- Bottom cross member of a palletizer's tower, one at the front and one at the rear; 60 a year.
- Datum: middle of the tower, floor level.
- It joins two 120 mm square columns whose inner faces stand at x = ±1080.
- Two posts, 80 mm wide and 120 mm deep, stand on it at x = ±760; their feet are at z = 170.
- Table stops are welded to its inner side at x = ±400, with their load 66 mm out from that side. If the full table settles on the stops, each takes 4.4 kN.
- Guide rails and chain wheel lugs also sit flat on that side, at x = ±760 and ±893.
- The front cover is held by M6 screws at x = 0 and ±640, z = 120. The cover's lower edge is at z = 70.
- Indoors, dusty.

The stops decide the section. With 4.4 kN at 680 mm from each column, the bending moment is 3.0 kN m. They also pull 126 mm off the beam's axis, which twists it by about 0.55 kN m per stop. An open channel is poor in twist, so I take closed S235 tube, 120 x 100 x 4. Its section modulus, with the corners rounded, is about 53 cm³, so bending gives some 57 MPa.

The 120 mm side lies flat and matches the depth of posts and columns, so their faces are flush for welding. The 100 mm height fills the space from the cover's edge at 70 to the posts' feet at 170.

The length is 2160 mm, sawn square at both ends. A 4 mm wall is thin for an M6 thread, so three 9 mm holes in one side take blind rivet nuts. Both sills are drilled alike, which keeps them one piece; the rear one's holes stay spare.

The model, in CadQuery:

```python
"""Sill. The origin is the middle of the tube, 120 above the floor and 980 in front of the tower's middle, or behind it for the rear sill.
x runs along the tube, z points up and -y to the tower's front."""

import cadquery as cq

RIVET_NUT_D, RIVET_NUT_L = 9, 14  # every M6 thread in a tube's wall is a blind rivet nut
TOWER_X = 1200
COLUMN = (120, 120, 5)
IN_X = TOWER_X - COLUMN[0]
SILL = (120, 100, 4)
PANEL_COLUMNS = (-640, 0, 640)


def tube(section, start, end):
    """A sawn length of tube along x; the section's height is upright."""
    w, h, wall = section
    length, middle = end - start, (start + end) / 2
    outer = cq.Workplane().box(length, w, h).edges("|X").fillet(2 * wall)
    inner = cq.Workplane().box(length, w - 2 * wall, h - 2 * wall).edges("|X").fillet(wall)
    return outer.cut(inner).translate((middle, 0, 0))


def make_sill():
    return (
        tube(SILL, -IN_X, IN_X)
        .copyWorkplane(cq.Workplane("XZ", origin=(0, -SILL[0] / 2, 0)))
        .pushPoints([(x, 0) for x in PANEL_COLUMNS])
        .hole(RIVET_NUT_D, RIVET_NUT_L)
    )


result = make_sill()
```
